Background: a caster on a field robot hangs from a block directly under the rear cross beam. A pair of identical parts, one in front and one behind, ties block and beam together. Datum: the bottom edge of the block, at its middle.

- Block: 84 mm wide, 56 mm high, 40 mm deep. Four M6 screws pass through it from front to back at ±27 mm across, 17 and 36 mm up.
- Beam: sits on the block, from 56 to 136 mm up, and is also 40 mm deep. It accepts M8 screws anywhere along two lines at 76 and 116 mm.
- Load: 350 N at the tyre, sideways or fore and aft, 624 mm below the datum.
- Mud, rain and stones. Yearly need: 80.

Block and beam are equally deep, so their faces are flush and a flat plate bridges them with no bend or step. It is laser-cut from 5 mm 5052-H32, tumbled to break the edges, and powder coated.

The outline follows the neighbours: 84 mm wide like the block and 136 mm high to the beam's top. Four 6.6 mm holes match the block. Four 9 mm holes lie on the beam's two lines, 40 mm apart across.

A sideways load bends the pair in its own plane, where a plate is stiffest. At the lower M8 row the lever is 700 mm, so each plate takes about 123 N·m and sees 25 MPa beside the holes. Fore and aft, the two plates work as a couple 45 mm apart. At the joint line the pull is 350 × 680 / 45 = 5.3 kN, or 16 MPa through the hole row.

The model, in FreeCAD:

```python
"""Caster plate, drawn lying flat: x runs across, y up from the block's bottom edge, and z = 0 is the face on block and beam."""

import FreeCAD as App
import Part
from FreeCAD import Vector

FRAME_Z = 760  # top of the rear beam, above the ground
CELL = 40
BEAM = 2 * CELL
SPINE_Z = FRAME_Z - CELL
CLEAR = {3: 3.4, 4: 4.5, 5: 5.5, 6: 6.6, 8: 9}  # ISO 273 medium clearance holes
PLATE_T = 5
BLOCK_WIDTH, BLOCK_HEIGHT, BLOCK_SCREW_Y, BLOCK_SCREW_Z = 84, 56, 27, (17, 36)
BLOCK_Z = FRAME_Z - BEAM - BLOCK_HEIGHT


def grid(x_pitch, y_pitch, x=0, y=0):
    return [(x + i * x_pitch / 2, y + j * y_pitch / 2) for i in (-1, 1) for j in (-1, 1)]


BLOCK_SCREWS = [(side * BLOCK_SCREW_Y, z) for side in (-1, 1) for z in BLOCK_SCREW_Z]

holes = [(y, z, CLEAR[6]) for y, z in BLOCK_SCREWS] + [(y, z, CLEAR[8]) for y, z in grid(CELL, CELL, 0, SPINE_Z - BLOCK_Z)]

plate = Part.makeBox(BLOCK_WIDTH, BLOCK_HEIGHT + BEAM, PLATE_T, Vector(-BLOCK_WIDTH / 2, 0, 0))
plate = plate.makeFillet(4, [e for e in plate.Edges if e.BoundBox.ZLength > PLATE_T / 2])
plate = plate.cut([Part.makeCylinder(d / 2, PLATE_T + 2, Vector(x, y, -1)) for x, y, d in holes])

result = plate
Part.show(result)
```
